A travelling arm reaches out through the front of a drive housing; this cover closes the front below and beside it. Datum: x from the housing's middle, y back from the front face, z up from the arm's axis.

- The arm is 34 wide, z = -13.5 to 10, where it passes through the front. From y = -2 forward, side bars make it 48 wide, z = -15 to 15. Its middle travels from x = -247 to 189. It is already in place when the cover is fitted.
- The arm carries a column that reaches 48.5 to the right of the arm's middle. Fully back, the column stands 3 mm before the front, and its 3 mm home pin enters the slot at z = 0, 38 to the right of the arm's middle.
- On the left the slot ends in a soft pad for fingers, let into the end plate: x = -273 to -265, from y = 0 back, z = -15 to 13. Leave it free.
- Leave a finger's width, 25 mm, beyond the arm at the right. A belt guard stands behind the front from x = 244; hide what lies beyond it.
- End plates: x = 265 to 273 on both sides, edges at y = 2 and z = -107, 12 mm corner radius. M3 threads at x = ±269: front z = -24, underside y = 38.
- End caps at x = ±273; flush outline y = 0, z = -109, radius 14.
- The upper cover ends at z = 13.3. The housing's floor starts at y = 40, underside z = -107. The legs stand at x = 253 to 265 on both sides, from y = 53 back.
- Two 6 mm ports for a rinse station at x = ±206, z = -71.
- 250 a year.

Because the arm is there first, the slot can't be a closed window. I cut it open to the top and to the left, so the cover comes from the front below the arm and rises into place. The upper cover's edge then forms the slot's roof.

The slot's lower edge is at z = -15, 1.5 mm under the arm. Its right end is at x = 244. The arm's side bars stop at 213, which leaves 31 mm for a finger, and the strip beyond hides what lies behind the guard.

With the column fully back, an end stop at 189 misses the finger's width: the column's side stops at 237.5, only 6.5 mm from the slot's end, 18.5 mm too little. The guard leaves no room for a longer slot, so I ask the drive's designer to move the arm's right end stop in by 19 mm, with a spacer of that length under its bumper. The arm's middle then stops at 170 and the column's side at 218.5, which leaves 25.5 mm; the last sample needs only 156. The slot is drawn for that stop. Until the stop has moved, the gap stays at 6.5 mm and can trap a finger.

The sheet is 2 mm aluminium 5052-H32, laser cut, bent once to 14 mm outside and powder coated white. Two millimetres is the step between end plates and caps, so it lies flush. The bottom runs back to y = 52 and laps 12 mm under the housing's floor. The length is 545.6 mm, 0.2 mm short of each cap. Four 3.4 mm holes take the M3 screws.

The part in build123d (millimetres):

```python
"""Lower cover."""

from build123d import *

FRONT = (0, -1, 0)
DOWN = (0, 0, -1)
SIDES = (-1, 1)
CLEAR = {3: 3.4, 4: 4.5, 5: 5.5, 6: 6.6}
HOUSING_W = 552
HOUSING_BOTTOM = -109
BOTTOM_R = 14
COVER_T = 2
COVER_FLOOR = 52
COVER_SEAM = 0.6
SLOT_RIGHT, SLOT_BOTTOM, SLOT_TOP = 244, -15, 13
CAP_T = 3
PLATE_T = 8
COVER_X = HOUSING_W / 2 - CAP_T
EDGE_X = COVER_X - PLATE_T / 2
LOWER_SCREW_Z = -24
FLOOR_SCREW_Y = 38
RINSE_X, RINSE_Z, RINSE_D = 206, -71, 6  # two holes for a rinse station, the right one plugged


def facing(point, way):
    """A place at the point whose z looks along way."""
    return Location(Plane(point, x_dir=(0, 1, 0) if way[0] else (1, 0, 0), z_dir=way))


def panel(u0, u1, v0, v1, r=0, mode=Mode.ADD):
    with Locations(((u0 + u1) / 2, (v0 + v1) / 2)):
        RectangleRounded(u1 - u0, v1 - v0, r, mode=mode) if r else Rectangle(u1 - u0, v1 - v0, mode=mode)


def rod(d, z0, z1, mode=Mode.ADD):
    with Locations((0, 0, (z0 + z1) / 2)):
        Cylinder(d / 2, abs(z1 - z0), mode=mode)


def holes(points, way, d, depth, lead=0):
    """Holes into the face that looks along way, with a 90 degree lead-in or countersink."""
    with Locations(*[facing(p, way) for p in points]):
        rod(d, -depth, 0, Mode.SUBTRACT)
        if lead:
            Cone(d / 2, d / 2 + lead, lead, align=(Align.CENTER, Align.CENTER, Align.MAX), mode=Mode.SUBTRACT)


def folded(path, radii, t, plane):
    """The section of a bent sheet: path is its outer face, run anticlockwise, with an outer radius at each corner."""
    corners = [Vector(p) for p in path]
    ways = [(b - a).normalized() for a, b in zip(corners, corners[1:])]
    inward = [Vector(-w.Y, w.X) * t for w in ways]
    inner = [corners[0] + inward[0], *(c + a + b for c, a, b in zip(corners[1:], inward, inward[1:])), corners[-1] + inward[-1]]
    with BuildSketch(plane) as section:
        Polygon(*corners, *inner[::-1], align=None)
        for outside, inside, r in zip(corners[1:], inner[1:], radii):
            fillet(section.vertices().sort_by_distance(inside)[0], r - t)
            fillet(section.vertices().sort_by_distance(outside)[0], r)
    return section.sketch


path = [(0, SLOT_TOP - COVER_SEAM / 2), (0, HOUSING_BOTTOM), (COVER_FLOOR, HOUSING_BOTTOM)]
with BuildPart() as cover:
    extrude(folded(path, (BOTTOM_R,), COVER_T, Plane.YZ), COVER_X - 0.2, both=True)
    with BuildSketch(Plane.XZ):
        panel(-HOUSING_W / 2, SLOT_RIGHT, SLOT_BOTTOM, SLOT_TOP + 2, 1)
    extrude(amount=-COVER_T, mode=Mode.SUBTRACT)
    holes([(i * EDGE_X, 0, LOWER_SCREW_Z) for i in SIDES], FRONT, CLEAR[3], COVER_T)
    holes([(i * EDGE_X, FLOOR_SCREW_Y, HOUSING_BOTTOM) for i in SIDES], DOWN, CLEAR[3], COVER_T)
    holes([(i * RINSE_X, 0, RINSE_Z) for i in SIDES], FRONT, RINSE_D, COVER_T)

result = cover.part
```
